- Carries the winding of a 24 V solenoid coil and insulates it from the steel round it.
- Datum: its front end. It fills the 63 mm between two steel washers of 31.3 mm bore; a 31 mm steel tube runs through it.
- It stands in a steel shell bored 56.8 mm and must be central, as compound is moulded round the winding afterwards.
- The shell has a 12 mm wide slot, open at the front. A terminal block 9 mm wide stands on the winding in that slot and must not turn.
- Winding: 1,683 turns of wire, 0.59 mm over the enamel, at most 54 mm across. The start of the wire must get out without later turns crossing it.
- About 125 °C in continuous duty.
- 20,000 yearly.

Room for copper sets the walls. The barrel is 33.8 mm outside, so 17 layers reach 33.8 + 2 × 17 × 0.59 = 53.9 mm. Flanges 2 mm thick at the root leave 59 mm, enough for 99 turns a layer. The barrel wall is 0.95 mm at its ends and 1.2 in the middle, because the bore narrows by 0.5° from both ends for the cores.

Glass-filled PA6 stays stiff enough at 125 °C and fills such walls. The flanges taper by 2°, and 0.6 mm radii join them to the barrel.

Four ribs on each flange reach out to 56.8 mm and centre the bobbin; compound flows between them. Two ears on the front flange fill the slot's width and hold the terminal block in the 9 mm between them. There a groove 1.2 mm wide runs up the flange's inner face, deep enough to sink the starting wire.

The part in build123d (millimetres):

```python
"""Bobbin."""

from math import radians, tan
from build123d import *

CAN_D = 63
CAN_L = 73
CAN_BORE = 56.8
WASHER_T = 5
SLOT_W = 12
FLANGE_D, FLANGE_T, FLANGE_DRAFT, BOBBIN_BORE, BARREL_D, BARREL_R = 54, 2, 2, 31.9, 33.8, 0.6
RIB_X, RIB_W, EAR_TOP = 20, 3, 29.5  # ribs centre the bobbin in the can; two ears key it in the slot and hold the terminal block
LEAD_SLOT = 1.2
LEAD_WALL = 0.95
BOBBIN_L = CAN_L - 2 * WASHER_T
BLOCK_W = 9
DRAFT = 0.5
BOTTOM = (Align.CENTER, Align.CENTER, Align.MIN)
CUT = Mode.SUBTRACT


def drafted(d, z0, z1, mode=Mode.ADD, draft=DRAFT):
    """A round taper on the z axis, d across at z0 and narrowing toward z1."""
    with Locations(Plane((0, 0, z0), z_dir=(0, 0, z1 - z0))):
        Cone(d / 2, d / 2 - abs(z1 - z0) * tan(radians(draft)), abs(z1 - z0), align=BOTTOM, mode=mode)


def winding_room(d):
    """The room between the bobbin's drafted flanges, out to this diameter."""
    rim = FLANGE_T - (d - BARREL_D) / 2 * tan(radians(FLANGE_DRAFT))
    with BuildPart() as part:
        with BuildSketch(Plane.XZ) as section:
            Polygon((BARREL_D / 2, FLANGE_T), (d / 2, rim), (d / 2, BOBBIN_L - rim), (BARREL_D / 2, BOBBIN_L - FLANGE_T), align=None)
            fillet(section.vertices().group_by(Axis.X)[0], BARREL_R)
        revolve(axis=Axis.Z)
    return part.part


with BuildPart() as part:
    with BuildSketch():
        with GridLocations(2 * RIB_X, 0, 2, 1):
            Rectangle(RIB_W, CAN_BORE)
        Circle(CAN_BORE / 2, mode=Mode.INTERSECT)
        Circle(FLANGE_D / 2)
    extrude(amount=BOBBIN_L)
    with GridLocations((SLOT_W + BLOCK_W) / 2, 0, 2, 1):
        Box((SLOT_W - BLOCK_W) / 2, EAR_TOP, FLANGE_T, align=(Align.CENTER, Align.MIN, Align.MIN))
    add(winding_room(CAN_D), mode=CUT)
    with BuildSketch(Plane.XZ.offset(-BARREL_D / 2 - 0.2)):
        with Locations((0, LEAD_WALL)):
            Rectangle(LEAD_SLOT, FLANGE_T + BARREL_R - LEAD_WALL, align=(Align.CENTER, Align.MIN))
    extrude(amount=BARREL_D / 2 - EAR_TOP, taper=-DRAFT, mode=CUT)
    for z in 0, BOBBIN_L:
        drafted(BOBBIN_BORE, z, BOBBIN_L / 2, CUT)

result = part.part
```
